This lid closes and shields a network plug and clamps its cable. Datum: middle plane x 0, tip y 0, housing's lowest face z 0.

- Housing rim z 9.1, inner walls x ±8.4 until y 28.9, ±7.1 until 43.1, ±4.4 until 55.5.
- 1.5 mm screw holes: x ±7.1, y 10.6 (rim); x ±6.3, y 60 in 3.6 square bosses from y 58, top z 10.2.
- Circuit card, top z 8.25: no rattle. Wires and resin on it, x ±6.7, y 23.6 to 29.6, rise to z 9.35; the wires run on to the cable, up to z 9.3.
- Cable, axis z 6.8: shield wrap, wound to 7.8 across and squeezed to 7.4, from y 55.5; flange 11 x 9, y 62.6 to 66.2, pushing back 62 N.
- Springs, 1.8 across: x ±6.2, z 8.75, y 47.2 to 58.
- Release arms, sliding 2.5 back: stop their lugs, z 8.6 to 8.9, rear edge y 64.5. Keep their ears, outer faces x ±8.275, y 35.5 to 37.4, top z 9.5, from spreading.
- Port: 18.35 wide, z 10.5 until y 52.4, 0.1 label included.

Yearly: 200,000.

Shielding and clamping call for metal, and nothing here needs an undercut, so the lid is zinc cast in an open-and-shut die, then plated with copper and nickel.

A tongue reaches 0.75 below the rim, 0.08 inside the housing's walls. It centres the lid and laps the seam. Two small beads on it overlap the card by 0.05 and crush. That alone is too little to rule out rattle: a 1.0 thick card may come 0.1 thinner, which leaves a gap of 0.05 before any casting tolerance. So before the lid is closed, the card is held down on its ledges and a drop of UV-curing epoxy, about 2 across and at most 0.6 high, bonds it to the inner side of each of the housing's front screw posts, at x ±5.5, y 10.6. Once set, the drops keep a thin card from rattling too. There the lid leaves 0.85 over the card; from y 12.4 back, the tongue leaves only 0.1 over its side edges.

The roof over the wires is 0.9 thick, or 0.75 under the 0.15 deep label recess. Behind the port the lid rises to z 12.1, which leaves 0.8 over the flange.

Ribs 0.2 high grip the shield wrap. The wall behind the flange takes the 62 N, and pockets round the rear bosses, with 0.08 of play, pass it to the housing. A pad at y 67.0 stops the release lugs; grooves keep the ears within 0.1, and bores enclose the springs.

M1.6 x 4 screws have about 3.2 of thread in the housing.

The model, in CadQuery:

```python
"""Cover shell."""

from math import radians, tan
import cadquery as cq

HALF = 18.35 / 2
BODY_Z, BODY_H = 2.0, 8.5
TOP_Z = BODY_Z + BODY_H
BODY_L = 52.4
STOP_Y = 4.2
CARD_T = 1.0
CARD_Y, CARD_Z = STOP_Y - 2.5, TOP_Z - 2.25 - CARD_T
CARD_END = 28.6
DRAFT, OUTER_DRAFT, EDGE_R, CORNER_R, SMALL_R = 2, 1, 0.4, 0.8, 0.3
FIT, PLAY, RUNNING, END_ROOM = 0.08, 0.1, 0.2, 0.3  # between the shells, beside what is held, beside what slides, and at ends that must not meet
SHELL_L = 68.0
BLOCK_H = 12.1
COVER_RAMP = 1.0
SEAM_Z, MOUTH_Y = 9.1, 7.6
COVER_LIP_W, COVER_LIP_T, HOOD_L = 13.6, 0.65, 0.8
LABEL_W = 14.0
RECESS_Y, RECESS_END, RECESS_DEEP = 16.8, 48.3, 0.15
CHANNEL_X = 7.75
ROOF_Z = 9.6
LEDGE_Z = 8.3
BAY_X, TROUGH_X, THROAT_X = 8.4, 7.1, 4.4
TROUGH_END = 43.1
BAY_END = CARD_END + END_ROOM
LAP_Y, LAP_T, LAP_Z = 12.4, 0.75, CARD_Z + CARD_T + PLAY
BEAD_Y, BEAD_D, BEAD_L, CRUSH = 12.7, 0.5, 1.2, 0.05
NOSE_X, NOSE_Y, NOSE_SEAT = 7.1, 10.6, TOP_Z - 0.65
REAR_X, REAR_Y, REAR_SEAT = 6.3, 60.0, BLOCK_H - 1.1
CLEAR_D, COUNTERBORE_D, SCALLOP_W = 1.8, 2.7, 3.6
BOSS_W, BOSS_Y, BOSS_END, BOSS_Z = 3.6, 58.0, 61.6, REAR_SEAT - 0.8
SCREWS = [(side * x, y, seat, face) for x, y, seat, face in ((NOSE_X, NOSE_Y, NOSE_SEAT, SEAM_Z), (REAR_X, REAR_Y, REAR_SEAT, BOSS_Z)) for side in (-1, 1)]
SHEET = 0.3
STROKE = 2.5
ARM_TOP = SEAM_Z - RUNNING
JOG = 0.9
EAR_Y, EAR_END, EAR_TOP = 35.5, 37.4, 9.5
SPRING_LUG = (44.2, 47.2, 5.3)  # from y, to y, inward to x
STOP_LUG = (61.8, 64.5, 6.4)
CREST_X = HALF - SHEET / 2
POCKET_X = CREST_X - JOG
SPRING_D = 1.8
SPRING_X, SPRING_Y, SPRING_Z = SPRING_LUG[2] + SPRING_D / 2, SPRING_LUG[1], ARM_TOP - SHEET / 2
CABLE_Z = 6.8
JACKET_Y = 55.5
WRAP_D = 7.4
GRIP_H, GRIP_R, GRIP_YS = 0.2, 0.4, (56.7, 58.5, 60.3)
FLANGE_Y = 62.6
FLANGE_L = 3.6
FLANGE_W = 11.0
FLANGE_H = 9.0
NECK_D = 8.2
GROOVE_X, GROOVE_Y, GROOVE_END = FLANGE_W / 2 + END_ROOM, FLANGE_Y - PLAY, FLANGE_Y + FLANGE_L
RESIN_END = CARD_END + 1


def lean(height):
    return height * tan(radians(OUTER_DRAFT))


def drafted(x0, x1, y0, y1, z0, z1, r=CORNER_R, floor_r=0):
    """A round-cornered pad or pocket, at full size on z0 and narrowing toward z1."""
    up = z1 > z0
    plane = cq.Plane(((x0 + x1) / 2, (y0 + y1) / 2, z0), (1, 0, 0), (0, 0, 1 if up else -1))
    outline = cq.Sketch().rect(x1 - x0, y1 - y0).vertices().fillet(r)
    pad = cq.Workplane(plane).placeSketch(outline).extrude(abs(z1 - z0), taper=DRAFT)
    if floor_r:
        pad = pad.faces(">Z" if up else "<Z").edges().fillet(floor_r)
    return pad


def pocket(half, y0, y1, z0, z1, r=CORNER_R, floor_r=0):
    """The same, centred on the plug."""
    return drafted(-half, half, y0, y1, z0, z1, r, floor_r)


def slab(outline, x0, x1):
    """A side outline of (y, z) points, from x0 to x1."""
    return cq.Workplane("YZ", origin=(x0, 0, 0)).polyline(outline).close().extrude(x1 - x0)


def block(x0, x1, y0, y1, z0, z1):
    return slab([(y0, z0), (y1, z0), (y1, z1), (y0, z1)], x0, x1)


def rod(d, y0, y1, x=0, z=CABLE_Z):
    """A cylinder along y."""
    return cq.Workplane("XZ", origin=(x, y0, z)).circle(d / 2).extrude(y0 - y1)


def group(*shapes):
    """Several shapes on one stack, to be added or cut together."""
    return cq.Workplane().newObject([solid for shape in shapes for solid in shape.solids().vals()])


def both(*shapes):
    """The shapes and their mirror images on the plug's other side."""
    return group(*shapes, *(shape.mirror("YZ") for shape in shapes))


def cored(d, x, y, z0, z1, taper=DRAFT):
    """A core pin, d across on z0 and narrowing toward z1."""
    height = abs(z1 - z0)
    return cq.Workplane(obj=cq.Solid.makeCone(d / 2, d / 2 - height * tan(radians(taper)), height, cq.Vector(x, y, z0), cq.Vector(0, 0, z1 - z0)))


def boss(play=0):
    """The rear screw's boss; its front face is the spring's seat."""
    half = BOSS_W / 2 + play
    return drafted(REAR_X - half, REAR_X + half, BOSS_Y - play, BOSS_END + play, SEAM_Z, BOSS_Z, SMALL_R)


def spring_room():
    """The bore that base and cover form round a spring; the base's share is a U."""
    r, start = SPRING_D / 2 + PLAY, SPRING_Y - END_ROOM
    return rod(2 * r, start, BOSS_Y, SPRING_X, SPRING_Z).union(block(SPRING_X - r, SPRING_X + r, start, BOSS_Y, SPRING_Z, SEAM_Z))


def gripped(d, y0, y1):
    """A length of the cable's jacket or wrap, with the grooves that the shells' ribs press into it."""
    jacket = rod(d, y0, y1)
    for y in GRIP_YS:
        jacket = jacket.cut(cq.Solid.makeTorus(d / 2 - GRIP_H + GRIP_R, GRIP_R, cq.Vector(0, y, CABLE_Z), cq.Vector(0, 1, 0)))
    return jacket


def cable_seats():
    """The ribbed saddle that grips braid and jacket, and the inlet round the strain relief's neck."""
    return group(gripped(WRAP_D, JACKET_Y - 1, FLANGE_Y + PLAY), rod(NECK_D, FLANGE_Y + 1, SHELL_L + 1))


end_y = SHELL_L - lean(BLOCK_H - SEAM_Z)
top_x = HALF - lean(BLOCK_H - SEAM_Z)
section = (
    cq.Workplane("XZ")
    .polyline([(-HALF, SEAM_Z), (HALF, SEAM_Z), (top_x, BLOCK_H), (-top_x, BLOCK_H)])
    .close()
    .extrude(-SHELL_L - 1)
)
cover = (
    slab([(MOUTH_Y + PLAY, SEAM_Z), (SHELL_L, SEAM_Z), (end_y, BLOCK_H), (BODY_L + COVER_RAMP, BLOCK_H), (BODY_L, TOP_Z),
          (MOUTH_Y + PLAY + lean(TOP_Z - SEAM_Z), TOP_Z)], -HALF, HALF)
    .intersect(section)
    .edges()
    .filter(lambda e: abs(e.Center().x) > HALF - PLAY and e.Center().z > TOP_Z - PLAY and e.Center().y < end_y - PLAY)
    .fillet(EDGE_R)
)

# Nose lip and label recess
lip_z = TOP_Z - COVER_LIP_T
cover = (
    cover.cut(pocket(BAY_X, MOUTH_Y - 1, MOUTH_Y + HOOD_L, SEAM_Z, lip_z, SMALL_R))
    .union(pocket(COVER_LIP_W / 2, CARD_Y, MOUTH_Y + HOOD_L, lip_z, TOP_Z, SMALL_R))
    .cut(pocket(LABEL_W / 2 + 2 * PLAY, RECESS_Y, RECESS_END, TOP_Z, TOP_Z - RECESS_DEEP))
)

# A tongue laps the seam inside the base's walls from the nose posts to the braid, and centres the cover
cover = cover.union(group(
    both(drafted(TROUGH_X + RUNNING, BAY_X - FIT, LAP_Y, BAY_END - FIT, SEAM_Z, LAP_Z, SMALL_R)),
    pocket(TROUGH_X - FIT, RESIN_END + END_ROOM, TROUGH_END - FIT, SEAM_Z, LAP_Z),
    pocket(THROAT_X - FIT, TROUGH_END - 2, JACKET_Y + 1, SEAM_Z, LAP_Z),
))

# Beside each nose screw a crush bead on the tongue pinches a card over 0.95 thick on its ledge; epoxy at the nose posts holds a thinner one
cover = cover.union(both(rod(BEAD_D, BEAD_Y, BEAD_Y + BEAD_L, (TROUGH_X + BAY_X) / 2, CARD_Z + CARD_T - CRUSH + BEAD_D / 2)))

# The outer walls of the springs' bores, the stop for the slider's lugs, and the saddles over the cable
cover = cover.union(group(
    both(drafted(SPRING_X + SPRING_D / 2 + PLAY, CHANNEL_X + RUNNING, SPRING_Y + STROKE + END_ROOM, BOSS_Y - END_ROOM, SEAM_Z, LAP_Z, SMALL_R)),
    pocket(HALF, STOP_LUG[1] + STROKE, SHELL_L, SEAM_Z, LEDGE_Z, SMALL_R),
    pocket(THROAT_X, JACKET_Y, GROOVE_Y - PLAY, SEAM_Z, CABLE_Z + PLAY, SMALL_R),
    pocket(FLANGE_W / 2, GROOVE_END, SHELL_L, SEAM_Z, CABLE_Z + PLAY, SMALL_R),
))

# Room for the upper pairs, the strain relief, the bosses and the springs
inside = FIT + LAP_T
cover = cover.cut(group(
    pocket(TROUGH_X - PLAY, LAP_Y, RESIN_END + END_ROOM, SEAM_Z, ROOF_Z, floor_r=SMALL_R),
    pocket(TROUGH_X - inside, CARD_END - 1, TROUGH_END - inside, LAP_Z, ROOF_Z, floor_r=SMALL_R),
    pocket(THROAT_X - inside, TROUGH_END - 3, JACKET_Y, LAP_Z, ROOF_Z, floor_r=SMALL_R),
    pocket(GROOVE_X, GROOVE_Y, GROOVE_END, SEAM_Z, CABLE_Z + FLANGE_H / 2, SMALL_R),
    cable_seats(),
    both(spring_room(), boss(FIT)),
))

# Grooves above the latch pockets gather the slider's ears and keep its arms from spreading
ear_x, top = POCKET_X + SHEET / 2 + PLAY, EAR_TOP + RUNNING
ear_groove = (
    cq.Workplane("XZ", origin=(0, EAR_Y - END_ROOM, 0))
    .polyline([(CHANNEL_X - PLAY, SEAM_Z), (ear_x + RUNNING, SEAM_Z), (ear_x, SEAM_Z + END_ROOM), (ear_x, top), (CHANNEL_X, top)])
    .close()
    .extrude(-(EAR_END - EAR_Y + STROKE + 2 * END_ROOM))
)
cover = cover.cut(both(ear_groove))

# Screw seats: counterbores at the nose, open scallops in the rear block
scallops = (
    cq.Workplane("XY", origin=(0, 0, REAR_SEAT))
    .pushPoints([(side * (REAR_X + SCALLOP_W / 2), REAR_Y) for side in (-1, 1)])
    .slot2D(2 * SCALLOP_W, SCALLOP_W)
    .extrude(BLOCK_H - REAR_SEAT, taper=-DRAFT)
)
cover = (
    cover.cut(both(cored(COUNTERBORE_D, NOSE_X, NOSE_Y, TOP_Z, NOSE_SEAT)))
    .cut(scallops)
    .cut(group(*(cored(CLEAR_D, x, y, seat, face) for x, y, seat, face in SCREWS)))
)

result = cover
```
